- A low lengthwise member at the front of a small delivery vehicle's welded steel frame. It carries the lower suspension pivots of one front wheel.
- Datum: the front face of a 40 mm square crossbeam, against which the rear end butts. Tops are level.
- Two 40 mm square uprights stand on top, centred 325 and 465 mm forward.
- Two pivot brackets sit on the outboard face at the same stations. Their feet are 36 mm long and 34 mm high, and the pivots lie 30 mm outboard of that face.
- On one side of the vehicle, a brake unit's bracket with an 84 mm foot also stands on top, centred at 85 mm.
- In hard braking, with a safety factor of 1.5 included, the brackets push 3,000 N sideways in opposite directions, and 2,150 N along the member in total.
- Road spray from below.
- 600 a year.

The two side forces make a couple of 3,000 × 0.14 = 420 N m. The lengthwise force acts 50 mm beside the member's middle and adds 2,150 × 0.05 = 108 N m. In the worst case all of it runs back to the crossbeam.

I use 40 × 40 × 1.5 square tube in S235. It matches the crossbeam and uprights face to face, and its flat side takes the whole 34 mm bracket foot. Its section modulus is 2,750 mm³, so bending gives 192 MPa and the lengthwise force adds 10. That stays below the yield of 235 MPa, without counting the uprights' help.

The length is 490 mm: the front upright ends at 485, and 5 mm remain for its weld. Both ends are square saw cuts, so no notching is needed. One 4 mm hole through a single wall, turned down in the frame, lets water out. The tube is coated after welding. Left open, its front end would let spray in where the paint hardly reaches, and rust would thin a wall that already works at 202 MPa. So I close that end with a push-in plastic plug for 40 × 40 × 1.5 tube, fitted after coating; the hole still drains what condenses inside.

The part in CadQuery (millimetres):

```python
"""Nose rail, along x with the origin in its middle: the crossbeam's face is at one end. It is drawn upside down, with its hole on top."""

import cadquery as cq

AXLE_X = 650
TUBE = 40
TUBE_WALL = 1.5
BAY_X = 235
BAY_OUT = BAY_X + TUBE / 2
PIVOT_X = 70


def box_tube(length, width=TUBE, height=TUBE, wall=TUBE_WALL):
    outside = cq.Workplane("YZ").rect(width, height).extrude(length / 2, both=True).edges("|X").fillet(2 * wall)
    inside = (
        cq.Workplane("YZ")
        .rect(width - 2 * wall, height - 2 * wall)
        .extrude(length / 2, both=True)
        .edges("|X")
        .fillet(wall)
    )
    return outside.cut(inside)


def plain_tube(length):
    vent = cq.Workplane("XY").circle(4 / 2).extrude(TUBE)
    return box_tube(length).cut(vent)


NOSE_END = AXLE_X + PIVOT_X + TUBE / 2 + 5  # closed with a push-in plug after coating

result = plain_tube(NOSE_END - BAY_OUT)
```
